Design the lid of a pool cleaner's watertight box, which works 3 m deep. Origin: the box's centre on its sealing plane. The opening is 118 × 220, with corners of radius 4; a gasket 2.2 wide runs 3.9 outside it, 0.6 proud, and twelve 3.5 mm screws stand 10.3 outside it (corners; ends at y 0, ±58; sides at x 0). At x 24.5 a pump motor, 57 in diameter and 55 long, hangs with its face at z 45: four M4 sealing screws, with an O-ring under each head, on a 38 circle, pilot 25 × 2. Its 8 mm shaft passes a 16 × 7 lip seal upward. The pump's guide ring stands on four points at ±22, ±38 from that axis, z 18, each with a 3.5 mm screw. Two floats with 13.6 bores, 36 deep, sit at x 3.5, y ±85, z 17. Two M12 connectors (x −45.5, y ±16) and an M12 valve (x −46.5, y 85) pass through. Production is 20,000 a year.

At 3 m the water presses with 29 kPa, or 760 N over the opening. A bare 3 mm plate, held simply across 118 mm, would sag about 14 mm. Ribs 14 mm high carry the load instead. The one at y ±38 bears a strip 28 mm wide: 0.82 N/mm makes 1.4 N m at mid-span, and about 9 MPa.

The motor needs 45 mm above the sealing plane, so the plate rises into a dome with walls of about 3 mm. A cross rib and a middle rib that sweeps upward tie the dome in. The lip seal sits on its top, in line with the motor's pilot.

A closed rib above the gasket spreads the screws' force between them, and a lip 2.5 deep centres the cover in the box. Crosses hold the floats by squeezing into their bores. PC-ABS is moulded in one piece, parted at the sealing face.

CAD program (build123d, mm):

```python
"""Box cover, drawn in the robot's coordinates: the brief's origin lies at x = -63.5, y = 0, z = 100."""

from math import acos, atan2, cos, degrees, hypot, radians, sin, sqrt, tan
from build123d import *

CUT = Mode.SUBTRACT
SIDES = (-1, 1)
DRAFT = 1.0
FINE_DRAFT = 0.6
FAR = 400  # beyond every piece
PILOT = {2.2: 1.7, 2.9: 2.3, 3.5: 2.8, 4.2: 3.3}
CLEAR = {2.2: 2.6, 2.9: 3.3, 3.5: 3.9, 4.2: 4.6}
BOSS = {2.2: 5.0, 2.9: 6.4, 3.5: 7.4, 4.2: 8.4}
PANEL_HOLE = 12.3
BOX_X = -63.5
BOX_L = 124
BOX_W = 226
BOX_R = 7
BOX_TOP = 100
BOX_WALL = 3
BOX_FLANGE = 12
PUMP_X = -39
PUMP_FACE_Z = 145
COVER_RIB_H, COVER_RIB_YS, COVER_CROSS_X = 14, (38, 56, 74, 96), -88
FLOATS = [(-60, s * 85) for s in SIDES]
FLOAT_Z = BOX_TOP + BOX_WALL + COVER_RIB_H


def outline(points):
    """A flat face through (u, v) corners; a third number rounds that corner."""
    spots, edges = [], []
    for k, (u, v, *r) in enumerate(points):
        here = Vector(u, v)
        if not r or not r[0]:
            spots.append([here])
            continue
        a, b = ((Vector(*points[j % len(points)][:2]) - here).normalized() for j in (k - 1, k + 1))
        half = acos(a.dot(b)) / 2
        spots.append([here + a * (r[0] / tan(half)), here + (a + b).normalized() * (r[0] / sin(half) - r[0]), here + b * (r[0] / tan(half))])
    for spot, following in zip(spots, spots[1:] + spots[:1]):
        if len(spot) == 3:
            edges.append(Edge.make_three_point_arc(*spot))
        edges.append(Edge.make_line(spot[-1], following[0]))
    face = Face(Wire(edges))
    return face if face.normal_at().Z > 0 else -face


def across(points, y0=-FAR, y1=FAR):
    """An outline in (x, z), drawn across from y0 to y1."""
    return Solid.extrude(Plane.XZ.offset(-y0) * outline(points), (0, y1 - y0, 0))


def turned(*points):
    """An outline in (r, z), revolved about z."""
    return Solid.revolve(Plane.XZ * outline(points), 360, Axis.Z)


def peg(d, z0, z1, draft=FINE_DRAFT):
    """A round post or hole, d across at z0, that narrows toward z1 by the draft."""
    return turned((0, z0), (d / 2, z0), (d / 2 - abs(z1 - z0) * tan(radians(draft)), z1), (0, z1))


def rod(d, z0, z1):
    return peg(d, z0, z1, 0)


def drafted(shape, z0, z1, draft):
    """shape(more) is an outline that is symmetric about x, so much wider; it is shape(0) at z0 and narrows toward z1 by the draft."""
    tall = abs(z1 - z0)
    wide, narrow = (z0, z1) if draft >= 0 else (z1, z0)
    face = shape(max(-tall * tan(radians(draft)), 0))
    solid = Solid.extrude_taper(face, (0, 0, tall), abs(draft)) if draft else Solid.extrude(face, (0, 0, tall))
    return Pos(0, 0, wide) * Rot(180 * (narrow < wide), 0, 0) * solid


def pad(length, width, r, z0, z1, draft=DRAFT):
    """A rounded rectangle, of that size at z0, that narrows toward z1 by the draft."""
    return drafted(lambda more: outline([(i * (length / 2 + more), j * (width / 2 + more), r and r + more) for i, j in ((1, 1), (-1, 1), (-1, -1), (1, -1))]),
                   z0, z1, draft)


def rib(a, b, z0, z1, t=1.8):
    """A drafted blade from a to b in plan, t thick at its root z0."""
    middle, angle = ((a[0] + b[0]) / 2, (a[1] + b[1]) / 2), degrees(atan2(b[1] - a[1], b[0] - a[0]))
    return Pos(*middle) * Rot(0, 0, angle) * pad(hypot(b[0] - a[0], b[1] - a[1]), t, 0, z0, z1, FINE_DRAFT)


def polar(r, angle):
    return r * cos(radians(angle)), r * sin(radians(angle))


GROOVE = (2.2, 5.6, 2.2)
SCREW_LINE = 10.3
ROOM_L, ROOM_W, ROOM_R = BOX_L - 2 * BOX_WALL, BOX_W - 2 * BOX_WALL, BOX_R - BOX_WALL
COVER_TOP = BOX_TOP + BOX_WALL
CORNER = (ROOM_R + SCREW_LINE) * sqrt(0.5) - ROOM_R
FLANGE_SCREWS = ([(BOX_X + s * (ROOM_L / 2 + SCREW_LINE), y) for s in SIDES for y in (-58, 0, 58)] + [(BOX_X, s * (ROOM_W / 2 + SCREW_LINE)) for s in SIDES]
                 + [(BOX_X + s * (ROOM_L / 2 + CORNER), t * (ROOM_W / 2 + CORNER)) for s in SIDES for t in SIDES])
PUMP_D = 57
DOME_TOP = PUMP_FACE_Z + 4.2
PUMP_FACE = (38, 4)
PUMP_PILOT_D = 25
PILOT_H = 2
SHAFT_WAY = 12.2
SEAL_D, SEAL_L = 16, 7  # ISO 6194 lip seal 8 x 16 x 7
RING_FEET = [(s * 22, t * 38) for s in SIDES for t in SIDES]
RING_FOOT_Z = FLOAT_Z + 1
CONNECTORS, RELIEF_VALVE = {"Key": (-109, -16), "Charge": (-109, 16)}, (-110, 85)


def box_plan(more, z0, z1, draft=FINE_DRAFT):
    """The box's inner outline, so much wider."""
    return Pos(BOX_X, 0) * pad(ROOM_L + 2 * more, ROOM_W + 2 * more, ROOM_R + more, z0, z1, draft)


def face_screws(face):
    return [Pos(*polar(face[0] / 2, 45 + 90 * k)) for k in range(4)]


def seal_seat(wall, face):
    """Bore of the lip seal, the shaft's way and the motor's screw holes; z = 0 under the seal."""
    r = SEAL_D / 2
    return [turned((0, -wall), (SHAFT_WAY / 2, -wall), (SHAFT_WAY / 2, 0), (r - 0.04, 0), (r + 0.03, SEAL_L), (r + 0.5, SEAL_L + 0.6), (0, SEAL_L + 0.6)),
            *[p * rod(face[1] + 0.2, -wall, 1) for p in face_screws(face)]]


top, rim = DOME_TOP, BOX_WALL + BOX_FLANGE
with BuildPart() as cover:
    add([box_plan(rim, BOX_TOP, COVER_TOP, 2), box_plan(-0.3, BOX_TOP, BOX_TOP - 2.5, 5).cut(box_plan(-2.3, BOX_TOP, BOX_TOP - 2.5, -2))])
    # A rib over the gasket spreads the screws' force between them; others bear the water
    add(box_plan(GROOVE[1] - 0.5, COVER_TOP - 1, FLOAT_Z).cut(box_plan(GROOVE[0] + 0.5, COVER_TOP - 1, FLOAT_Z, -FINE_DRAFT)))
    ribs = [((BOX_X - 63, s * y), (BOX_X + 63, s * y)) for y in COVER_RIB_YS for s in SIDES]
    ribs += [((x, -COVER_RIB_YS[reach]), (x, COVER_RIB_YS[reach])) for x, reach in ((COVER_CROSS_X, 0), (PUMP_X, 2))]  # the first ties the middle rib to them, the second the dome
    add([rib(a, b, COVER_TOP - 1, FLOAT_Z, 2.4) for a, b in ribs])
    dome = PUMP_X - PUMP_D / 2 - 3.7  # the middle rib sweeps up into the dome
    sweep_up = across([(-FAR, BOX_TOP), (-FAR, FLOAT_Z), (dome, FLOAT_Z, 16), (dome, FLOAT_Z + 18), (PUMP_X, FLOAT_Z + 18), (PUMP_X, BOX_TOP)])
    add(rib((BOX_X - 63, 0), (PUMP_X, 0), COVER_TOP - 1, FLOAT_Z + 20, 2.4) & sweep_up)
    add([Pos(PUMP_X + x, y) * peg(BOSS[3.5] + 0.2, COVER_TOP - 1, RING_FOOT_Z) for x, y in RING_FEET])
    with Locations(*FLOATS):  # a cross for each float
        with PolarLocations(0, 2, 0, 180):
            add(rib((-8, 0), (8, 0), COVER_TOP - 1, FLOAT_Z + 32, 2.4))
    with Locations((PUMP_X, 0)):  # dome of the pump motor
        add(turned((0, BOX_TOP + 1), (PUMP_D / 2 + 4.6, BOX_TOP + 1), (PUMP_D / 2 + 3.8, top, 4), (0, top)))
        add(peg(SEAL_D + 5.4, top, top + SEAL_L + 0.6))
        add([peg(PUMP_D + 3.2, BOX_TOP, PUMP_FACE_Z, DRAFT), rod(PUMP_PILOT_D + 0.1, PUMP_FACE_Z, PUMP_FACE_Z + PILOT_H + 0.2)], mode=CUT)
    add([Pos(PUMP_X, 0, top) * hole for hole in seal_seat(top - PUMP_FACE_Z, PUMP_FACE)] + [Pos(*p) * rod(CLEAR[3.5], BOX_TOP, COVER_TOP) for p in FLANGE_SCREWS]
        + [Pos(*p) * rod(PANEL_HOLE, BOX_TOP, COVER_TOP) for p in [*CONNECTORS.values(), RELIEF_VALVE]]
        + [Pos(PUMP_X + x, y) * peg(PILOT[3.5] + 0.1, RING_FOOT_Z, COVER_TOP + 0.2) for x, y in RING_FEET], mode=CUT)

result = cover.part
```
